- Closes the underside of a quadcopter's front arm and forms the landing foot beneath the motor.
- Datum: the arm's hinge axis, x towards the motor at x 71, z = 0 under the arm's root. The ground is at z -32.
- Arm: a channel open below, 8.5 mm wide inside at its lower edge, narrowing to 6.4 mm from x 19 to x 13. Its lower edge is at z 0 up to x 11, then slopes to z -5 at x 17.
- Round motor pod: inside radius 9.05 mm below, 8.9 mm at its floor, which is at z 3.6. Screw heads under that floor reach 6.6 mm from the motor's axis.
- Two bosses in the arm, 3.6 mm across, tips at z -2.5, at x 22 and 57, with pilot holes for 1.7 mm screws.
- Three leads run along the channel and rise on the pod's hinge side.
- Hard landing: 9 N on the foot, upwards or sideways.
- Yearly need: 120,000, the same piece left and right.

Making the leg part of the cover saves a joint where the landing load enters. The plate is ABS, 1.2 mm thick, and follows the arm's stepped edge with 0.14 to 0.26 mm of gap at the sides, widest where the channel narrows. It is symmetrical, so it fits either arm.

The leg is hollow with 1 mm walls, since a solid one would sink and cool slowly. It tapers from 9.6 x 6.2 mm to 6.4 x 4 mm at the ground. Sideways, 9 N x 27 mm over 33 mm³ gives 7 MPa at its root.

The two screws alone should not carry that. A curved wall rises from the plate inside the pod, just under 0.2 mm from the pod's wall, and meets the pod's floor. Upward load goes into the floor and sideways load into the wall. It spans 250° and leaves the hinge side open for the leads. Its inner radius of 7.7 mm clears the motor's screw heads.

The plate between the leg and this wall bends harder than the leg. Taken as a round plate of 7.7 mm radius with a stiff hub 8 mm across, 1.2 mm thick, it sees 23 to 30 MPa from the same 243 N mm, and somewhat more toward the open side. ABS yields at about 40 MPa, so the plate, not the leg, is the weak spot.

Cups 2.5 mm high reach the arm's bosses and sink the cover's screw heads.

The part in FreeCAD (millimetres):

```python
"""Front arm cover."""

import math
import FreeCAD as App
import Part
from FreeCAD import Vector

WALL, SMALL_WALL = 1.0, 1.2  # of the shells, and of the small mouldings
DRAFT = 1.0
SCREW_CLEAR = 2.0
SCREW_WELL = 3.6
ARMS = {"front": dict(z=32, length=71, step=11, bottom=-5)}
ARM_W = 10.6
STEP_RUN = 6
POD_D, POD_BLEND_R, POD_SEAT, POD_FLOOR_T = 20, 22, 4.8, 1.2
ROOT_WALL = 2
COVER_START, COVER_CUP_H = 8, 2.5
PEG_TOP, PEG_FOOT, PEG_SHIFT = (6.2, 9.6), (4, 6.4), (1.8, 1.1)


def tan(degrees):
    return math.tan(math.radians(degrees))


def polygon(points):
    return Part.Face(Part.makePolygon(points + points[:1]))


def sector(r0, r1, a0, a1, z0, z1, lean=0):
    profile = polygon([Vector(r0, 0, z0), Vector(r1, 0, z0), Vector(r1 - lean, 0, z1), Vector(r0 + lean, 0, z1)])
    ring = profile.revolve(Vector(0, 0, 0), Vector(0, 0, 1), a1 - a0)
    return ring.rotated(Vector(0, 0, 0), Vector(0, 0, 1), a0)


def arm_plan(end, wall=0):
    """The arm's outline from the cover's start to the pod."""
    length = ARMS[end]["length"]
    y, r, blend = ARM_W / 2 - wall, POD_D / 2 + 0.1 - wall, POD_BLEND_R + wall
    pod = Vector(length, 0, 0)
    centre = Vector(length - math.sqrt((r + blend) ** 2 - (y + blend) ** 2), y + blend, 0)
    start = Vector(COVER_START, y, 0)
    on_side = Vector(centre.x, y, 0)
    on_pod = pod + (centre - pod) * (r / (r + blend))
    towards = (on_side + on_pod) * 0.5 - centre
    middle = centre + towards * (blend / towards.Length)

    def other(v):
        return Vector(v.x, -v.y, v.z)

    return Part.Face(Part.Wire([
        Part.LineSegment(start, on_side).toShape(),
        Part.Arc(on_side, middle, on_pod).toShape(),
        Part.Arc(on_pod, Vector(length + r, 0, 0), other(on_pod)).toShape(),
        Part.Arc(other(on_pod), other(middle), other(on_side)).toShape(),
        Part.LineSegment(other(on_side), other(start)).toShape(),
        Part.LineSegment(other(start), start).toShape(),
    ]))


def arm_side(end, lift=0):
    """All below the arm's stepped underside, or below a line so far above it."""
    step, low, far = ARMS[end]["step"] + lift * 0.3, ARMS[end]["bottom"] + lift, ARMS[end]["length"] + 40
    points = [(-40, lift), (step, lift), (step + STEP_RUN, low), (far, low), (far, -60), (-40, -60)]
    return polygon([Vector(x, -40, z) for x, z in points]).extrude(Vector(0, 80, 0))


def root_walls(end, wall):
    """In plan, what the thick side walls of the shallow root take from the channel."""
    step, y = ARMS[end]["step"], ARM_W / 2 - wall - (ROOT_WALL - WALL)
    points = [(0, y), (step + 2, y), (step + 2 + 2 * STEP_RUN, y + 2), (0, y + 2)]
    return [polygon([Vector(px, side * py, 0) for px, py in points]) for side in (1, -1)]


def cover_screws(end):
    return [ARMS[end]["step"] + STEP_RUN + 5, ARMS[end]["length"] - 14]


def slot(x, z, along, wide):
    r, h = along / 2, (wide - along) / 2
    a, b = Vector(x + r, -h, z), Vector(x + r, h, z)
    c, d = Vector(x - r, h, z), Vector(x - r, -h, z)
    return Part.Wire([
        Part.LineSegment(a, b).toShape(),
        Part.Arc(b, Vector(x, h + r, z), c).toShape(),
        Part.LineSegment(c, d).toShape(),
        Part.Arc(d, Vector(x, -h - r, z), a).toShape(),
    ])


def peg(wall=0):
    """The front leg, or its core."""
    length, floor = ARMS["front"]["length"], -ARMS["front"]["z"]
    top, foot = ARMS["front"]["bottom"] + 0.5 + wall, floor + wall * 1.5
    sections = [slot(length + shift, z, along - 2 * wall, wide - 2 * wall)
                for z, (along, wide), shift in zip((top, foot), (PEG_TOP, PEG_FOOT), PEG_SHIFT)]
    leg = Part.makeLoft(sections, True, True)
    return leg.makeFillet(1.2 - wall * 0.8, [e for e in leg.Edges if e.CenterOfMass.z < foot + 0.01])


def peg_skirt():
    """A wall inside the pod, open toward the leads, that hands the leg's loads to the pod's wall and floor."""
    bottom, top, r = ARMS["front"]["bottom"], POD_SEAT - POD_FLOOR_T, POD_D / 2 - WALL - 0.12
    skirt = sector(r - WALL - 0.2, r, -125, 125, bottom + WALL / 2, top, (top - bottom) * tan(DRAFT))
    return skirt.translated(Vector(ARMS["front"]["length"], 0, 0))


def arm_cover(end):
    bottom = ARMS[end]["bottom"]
    up = Vector(0, 0, SMALL_WALL - bottom)
    cover = arm_plan(end, WALL + 0.2).extrude(up)
    cover = cover.cut([wall.extrude(up) for wall in root_walls(end, WALL + 0.3)])
    cover = cover.translated(Vector(0, 0, bottom))
    cover = cover.common(arm_side(end, SMALL_WALL)).cut(arm_side(end))

    screws = [Vector(x, 0, bottom) for x in cover_screws(end)]
    cover = cover.multiFuse([Part.makeCylinder(SCREW_WELL / 2 + 0.9, COVER_CUP_H, p) for p in screws])
    cover = cover.removeSplitter()
    for p in screws:
        cover = cover.cut(Part.makeCylinder(SCREW_WELL / 2, COVER_CUP_H - WALL, p))
        cover = cover.cut(Part.makeCylinder(SCREW_CLEAR / 2, COVER_CUP_H, p))

    cover = cover.fuse(peg_skirt()).fuse(peg())
    return cover.cut(peg(WALL))


result = arm_cover("front")
Part.show(result)
```
